Contractors clean the strainer of their spraying drone in the field, often several times a day. This plug closes the strainer's chamber and must bring the strainer out with it, without tools.

The chamber has an M16 × 1.5 female thread, 11 mm deep, in HDPE. A flat gasket, 22 mm outside, 15 mm inside and 1.8 mm thick, goes between the two and should be squeezed to 1.5 mm. The strainer ends in a rubber stem 8.5 mm across and 4 mm long. With the plug tight, the strainer's shoulder must lie 8.5 mm inside the chamber's face.

It holds back a tank of pesticide about 150 mm deep, so the pressure is slight. We need 200 a year.

Polypropylene stands up to the chemicals and runs well in an HDPE thread. At 200 a year I turn it from bar.

The threaded shank is 10 mm long. Less the squeezed gasket it enters 8.5 mm, exactly where the strainer's shoulder must be, and stays clear of the thread's end at 11 mm. The first 2.5 mm under the head are relieved to the thread's root, so the head can close on the gasket. The remaining 7.5 mm, less the lead-in chamfer, give just over four full turns.

An 8 mm pocket in the end grips the 8.5 mm stem, so the strainer follows when the plug is unscrewed. It is 5 mm deep, 1 mm more than the stem, so that the shoulder seats first.

The head is 22 mm across, like the gasket, and 8 mm high for the fingers. It is smooth, so its grip in wet gloves is to be tested.

The part in OpenSCAD (millimetres):

```openscad
// Sump cap. Unscrewed by hand, it draws the strainer out sideways. Origin under the head.

$fn = 96;

THREAD_DEPTH = 0.62;
SUMP_CAP_D = 22;
SUMP_CAP_H = 8;
SUMP_CAP_EDGE = 1;
SUMP_CAP_THREAD = 16;
SUMP_CAP_PITCH = 1.5;
SUMP_CAP_L = 10;
SUMP_CAP_RELIEF = 2.5;
STRAINER_STEM_D = 8;
STRAINER_STEM_L = 4;

depth = THREAD_DEPTH * SUMP_CAP_PITCH;

module cap() {
    head_r = SUMP_CAP_D / 2;
    thread_r = SUMP_CAP_THREAD / 2;
    stem_r = STRAINER_STEM_D / 2;
    stem_top = -SUMP_CAP_L + STRAINER_STEM_L + 1;

    rotate_extrude()
        polygon([
            // head
            [0, SUMP_CAP_H],
            [head_r - SUMP_CAP_EDGE, SUMP_CAP_H],
            [head_r, SUMP_CAP_H - SUMP_CAP_EDGE],
            [head_r, 0],
            // thread relief
            [thread_r - depth, 0],
            [thread_r - depth, -SUMP_CAP_RELIEF],
            // M16 x 1.5
            [thread_r, -SUMP_CAP_RELIEF],
            [thread_r, -SUMP_CAP_L + depth],
            [thread_r - depth, -SUMP_CAP_L],
            // strainer stem hole
            [stem_r, -SUMP_CAP_L],
            [stem_r, stem_top],
            [0, stem_top]
        ]);
}

cap();
```
